Control and motor cables cross the stacker's front wall at two heights. Design one carrier that suits both; 60 a year.

The wall has a row of five M5 threads, 350 apart, centred on the vehicle; their positions may be off by 0.5 mm. From that row there are 37 mm free below and 22 above. Sideways the room ends 767 from the centre, and at least 110 is free in front of the wall.

Expect a dozen cables, 4 to 10 mm thick, about 5 kg in all. They join and leave anywhere along the run, and get changed in service. They must stay put while the vehicle shakes. Dry, under a cover.

Cables that join and leave anywhere want an open tray rather than a closed channel. I fold one from 2 mm galvanised sheet with two bends; it needs no paint after cutting.

The floor is 90 deep, so a dozen cables lie in one or two layers. A 20 mm front lip keeps them in, low enough to lift a cable over. The back is 45 high and carries the screws 35 above the underside, which leaves 2 of the 37 below the row. It ends 10 above the screws, clear of what hangs over it.

The length of 1,460 goes 30 past the outer screws. The five holes are 7 for M5, which takes up the threads' scatter.

Cable ties go through 4 × 10 slots in the floor, every 150, in one row near the front and one near the back. Each tie goes down through one row and up through the other, 60 away, and straps down what lies between them. As little as 2 is free under the floor, too little to thread a tie there later. So releasable ties, less than 2 thick, go in before the duct is screwed on, and stay in their slots when a cable is changed.

The part in CadQuery (millimetres):

```python
"""Cable duct. x = 0 is the vehicle's middle, y = 0 the wall's face with the duct toward -y, and z = 0 the duct's underside, 35 below the row of threads."""

import cadquery as cq

WIDE = {5: 7, 8: 10.5, 12: 18, 16: 20}  # clearance holes that take up a weldment's tolerance
SKIN, SKIN_R = 2, 3
DUCT_HALF = 730
DUCT_W = 90
DUCT_LIP = 20
DUCT_BACK = 45
DUCT_FIXES = [(x, DUCT_BACK - 10) for x in range(-700, 701, 350)]

duct = (
    cq.Workplane("YZ", origin=(-DUCT_HALF, 0, 0))
    .polyline(
        [
            (-DUCT_W, DUCT_LIP),
            (-DUCT_W, 0),
            (0, 0),
            (0, DUCT_BACK),
            (-SKIN, DUCT_BACK),
            (-SKIN, SKIN),
            (-DUCT_W + SKIN, SKIN),
            (-DUCT_W + SKIN, DUCT_LIP),
        ]
    )
    .close()
    .extrude(2 * DUCT_HALF)
)
# inside, then outside of the two bends
inside = cq.selectors.BoxSelector((-1, -DUCT_W, SKIN - 0.5), (1, 0, SKIN + 0.5))
duct = duct.edges(inside).fillet(SKIN_R)
duct = duct.edges("|X").edges("<Z").fillet(SKIN_R + SKIN)

windows = (
    cq.Workplane("XY", origin=(0, -DUCT_W / 2, 0))
    .rarray(150, DUCT_W - 30, 9, 2)
    .rect(10, 4)
    .extrude(SKIN, combine=False)
    .edges("|Z")
    .fillet(1)
)
holes = cq.Workplane("XZ").pushPoints(DUCT_FIXES).circle(WIDE[5] / 2).extrude(SKIN)

result = duct.cut(windows).cut(holes)
```
